- Pairs of these hang the sheaves under the crosshead of a fork truck's mast. Three sheaves, so six per truck and 1,200 a year.
- Datum: the sheave's axis. The crosshead's flat steel underside is 83 mm above it, and its front edge 38 mm ahead.
- The two inner faces of a pair stand 38 mm apart. The sheave is 148 mm across and turns on a 24.96 mm pin, which must slide out sideways for service.
- Outside the outer sheaves, a moving stop passes 22 mm from the inner face. The pin's 5 mm end washer needs part of that.
- Load: each chain pulls 8.4 kN on both sides of its sheave, 16.8 kN down in all, shared by two cheeks. The middle sheave carries only a cable.

Each cheek takes 8.4 kN in plain tension, so a flat plate is enough. At 12 mm thick and 66 mm wide, the section through the hole is (66 - 25.3) × 12 = 488 mm², which gives 17 MPa. The pin presses on the hole with 28 MPa. With its washer the cheek takes 17 of the 22 mm before the passing stop.

The lower end is a 33 mm radius about the pin, and the sides run straight up to the crosshead, where the cheek is welded. Being 33 mm wide ahead of the axis, it leaves 5 mm of crosshead in front for the seam.

Welding pulls the pair slightly out of line. The hole is therefore 25.3 mm, so the pin still slides through. Cut from S355 plate, with no machining.

The part in build123d (millimetres):

```python
"""Sheave cheek."""

from build123d import *

CROSSHEAD_Z = 1956
SHEAVE_Z = 1873
SHEAVE_CHEEK_T = 12
SHEAVE_CHEEK_R = 33
SHEAVE_HOLE = 25.3


def holes(points, d):
    with Locations(*points):
        Circle(d / 2, mode=Mode.SUBTRACT)


with BuildPart() as p:
    with BuildSketch():
        Circle(SHEAVE_CHEEK_R)
        Rectangle(2 * SHEAVE_CHEEK_R, CROSSHEAD_Z - SHEAVE_Z, align=(Align.CENTER, Align.MIN))
        holes([(0, 0)], SHEAVE_HOLE)
    extrude(amount=SHEAVE_CHEEK_T / 2, both=True)

result = p.part
```
